- This part hangs a robot's driven wheel from its steering gear and turns with it through 180°.
- Datum: the steering axis, x toward the wheel's outside, z from the ground.
- Steering gear: a 66 mm output disc, face at z 340, six M5 threads on a 52 mm circle; it must be centred. The fixed arm, a casting, begins at z 348. With the wheel straight it runs off along y, its inner side at x −53, and its belly sinks to z 347 at 57 mm from the axis and to 330 at 90. This part turns up to 24° toward it.
- Wheel carrier: vertical face at x −79, up to z 250 and y ±43, with M8 threads at y ±33, z 218 and 238.
- A round brake housing inboard of that face reaches up to z 208.5.
- Tyre: 300 across, 138 wide, centred at x 17, axle at z 150.
- A 12.5 mm cable sleeve passes up the axis. Its flange lies against this part from below, with M3 screws at y ±11.
- Worst load: a kerb blow that bends it with 270 N m.
- Outdoors; 240 a year.

The load must go over the tyre and down its inner side, so the part is an angle: a 16 mm plate under the steering gear and a 15 mm leg at x −94 to −79. I mill it from 6061-T6, from both sides, the top, the back and below.

The plate's underside at z 330 clears the tyre by 30 mm, and its top at 346 clears the arm's pad by 2. Turned 24° toward the arm, though, the plate's edge comes under the sinking belly, and at full height it would clear it by only about 0.3 mm, too little under a casting. So a ledge 4 mm deep and 44 mm wide runs along the top's inner edge: that leaves 2 mm everywhere, and with the gusset below, the plate is still 16 mm thick at the ledge's end. A recess 6 mm deep centres the output disc. Six M5 screws come from below with sunk heads, round a 12.7 mm hole for the sleeve.

The leg's neck is 68 mm wide and sees at most 106 MPa. The plate is weaker at the recess's edge, where it is 10 mm thick and 80 wide: 270,000 / (80 × 10² / 6) = 203 MPa, against a yield of 276. A sloping gusset, 32 by 46 mm, fills the inner corner, where the tyre's shoulder leaves room.

The foot widens to 86 mm to match the carrier, with four 9 mm holes. It ends at z 209, just over the brake housing.

CAD program (CadQuery, mm):

```python
"""Upright."""

import cadquery as cq

PITCH = {3: 0.5}
CLEARANCE = {5: 5.5, 8: 9.0}
RUN_OUT = 2.5  # pitches drilled beyond a blind thread
SLIP = 0.06

TYRE_R = 150
STEER_X = 294
UPRIGHT_X = 200
CARRIER_X = 215
TAB_HALF, TAB_TOP = 43, 100  # half the width of the carrier's face, and its top above the axle; the screws below count from the axle too
UPRIGHT_SCREWS = [(y, height) for height in (68, 88) for y in (-33, 33)]
UPRIGHT_TOP, UPRIGHT_PLATE, UPRIGHT_HALF, UPRIGHT_FOOT, UPRIGHT_DISC_R, GUSSET = 346, 16, 34, 209, 52, (32, 46)
UPRIGHT_LEDGE = (44, 4)  # along the top's inner edge, to pass under the arm's belly: width, depth
OUTPUT_D = 66
OUTPUT_Z = 340
CORE_SLEEVE = (9.5, 12.5)
CORE_SCREWS = [(0, 11), (0, -11)]
UPRIGHT_UNDER = UPRIGHT_TOP - UPRIGHT_PLATE

inner, face = UPRIGHT_X - STEER_X, CARRIER_X - STEER_X

side = [(inner, UPRIGHT_FOOT), (face, UPRIGHT_FOOT), (face, UPRIGHT_UNDER - GUSSET[1]), (face + GUSSET[0], UPRIGHT_UNDER), (-30, UPRIGHT_UNDER), (-30, UPRIGHT_TOP), (inner, UPRIGHT_TOP)]
leg = (
    cq.Workplane("XZ")
    .polyline(side).close()
    .extrude(UPRIGHT_HALF, both=True)
    .edges("|Y")
    .filter(lambda e: (round(e.Center().x), round(e.Center().z)) in side[2:4])
    .fillet(10)
)

neck = TYRE_R + TAB_TOP + 14
half = [(TAB_HALF, UPRIGHT_FOOT), (TAB_HALF, TYRE_R + TAB_TOP), (UPRIGHT_HALF, neck), (UPRIGHT_HALF, neck + 8)]
foot = (
    cq.Workplane("YZ", origin=(inner, 0, 0))
    .polyline(half + [(-u, v) for u, v in reversed(half)]).close()
    .extrude(face - inner)
    .edges("|X")
    .filter(lambda e: round(e.Center().z) == neck)
    .fillet(10)
)

plate = (
    cq.Workplane("XY", origin=(0, 0, UPRIGHT_UNDER))
    .circle(UPRIGHT_DISC_R)
    .extrude(UPRIGHT_PLATE)
    .union(
        cq.Workplane("XY", origin=(inner / 2, 0, UPRIGHT_UNDER))
        .rect(-inner, 2 * UPRIGHT_HALF)
        .extrude(UPRIGHT_PLATE)
    )
    .edges("|Z")
    .filter(lambda e: inner + 1 < e.Center().x < -1)
    .fillet(10)
)

ledge = (
    cq.Workplane("XY", origin=(inner, 0, UPRIGHT_TOP - UPRIGHT_LEDGE[1]))
    .box(UPRIGHT_LEDGE[0], 2 * UPRIGHT_HALF, UPRIGHT_LEDGE[1], centered=(False, True, False))
)

# the output's seat, with a chamfered mouth
seat_r = (OUTPUT_D + SLIP) / 2
seat = (
    cq.Workplane("XZ")
    .polyline([(0, OUTPUT_Z), (seat_r, OUTPUT_Z), (seat_r, UPRIGHT_TOP - 0.5), (seat_r + 0.5, UPRIGHT_TOP), (0, UPRIGHT_TOP)])
    .close()
    .revolve(360, (0, 0, 0), (0, 1, 0))
)

upright = leg.union(foot).union(plate).cut(ledge).cut(seat)

# holes from the plate's underside
under = cq.Workplane(cq.Plane(origin=(0, 0, UPRIGHT_UNDER), xDir=(1, 0, 0), normal=(0, 0, -1)))
upright = (
    upright.copyWorkplane(under)
    .polarArray(26, 30, 360, 6)
    .cboreHole(CLEARANCE[5], 9.5, 5, OUTPUT_Z - UPRIGHT_UNDER)
    .pushPoints([(0, 0)])
    .hole(CORE_SLEEVE[1] + 0.2, OUTPUT_Z - UPRIGHT_UNDER)
    .pushPoints(CORE_SCREWS)
    .cboreHole(3 - PITCH[3], 3, 6.5, 6.5 + RUN_OUT * PITCH[3])
)

# screws to the carrier
upright = (
    upright.copyWorkplane(cq.Workplane("YZ", origin=(face, 0, TYRE_R)))
    .pushPoints(UPRIGHT_SCREWS)
    .hole(CLEARANCE[8], CARRIER_X - UPRIGHT_X)
)

result = upright
```
